This is the outer, low-voltage coil of a furnace transformer. It has to deliver about 65 V and 107 A for hours on end, at 50 Hz, in air moved by fans. The core gives 3.24 V for each turn.

It is wound directly over an insulating barrier whose outside is 117 × 182 mm with 21 mm corner radii; that barrier is 118 mm high. Datum: the barrier's axis and mid-height. The core's outer limbs face the long sides of the coil, 80 mm from the axis, and must stay at least 5 mm clear of it. Keep 4 mm or more between the copper and each end of the barrier, for creepage. The short sides of the coil are open to the air. Keep the current density near 2 A/mm². We build 300 transformers a year.

Voltage gives the turns: 65 / 3.24 = 20. Current gives the copper: 107 A at 2 A/mm² needs 54 mm², which is two enamelled strips of 9 × 3 mm side by side. One strip of that section would be stiff to bend round the 21 mm corners.

Five turns lie in a layer, 10 × 9 = 90 mm of strip plus enamel and winding slack, and four layers make 12 mm of copper. The coil is therefore given 108 mm of height and 15 mm of build. This leaves 5 mm of barrier bare at each end.

Outside it measures 147 × 212 mm. Its long sides lie 73.5 mm from the axis, so 6.5 mm of air remains to each limb. The corners grow with the build, to 36 mm outside, so the thickness stays even all round.

The coil is wound in place and impregnated with varnish, which holds the strips still against the alternating magnetic forces.

The part in OpenSCAD (millimetres):

```openscad
// Secondary winding.

$fn = 96;

TONGUE = 80;
STACK = 140;
FORMER_R = 3;
FORMER_T = 2;
PRIMARY_T = 14;
BARRIER_T = 2;
SECONDARY_T = 15;
COIL_H = 108;
under = FORMER_T + PRIMARY_T + BARRIER_T;
build = SECONDARY_T;
height = COIL_H;

module outline(out) {
    offset(r = FORMER_R + out)
        square([TONGUE + 1 - 2 * FORMER_R, STACK], center = true);
}

linear_extrude(height = height, center = true)
    difference() {
        outline(under + build);
        outline(under);
    }
```
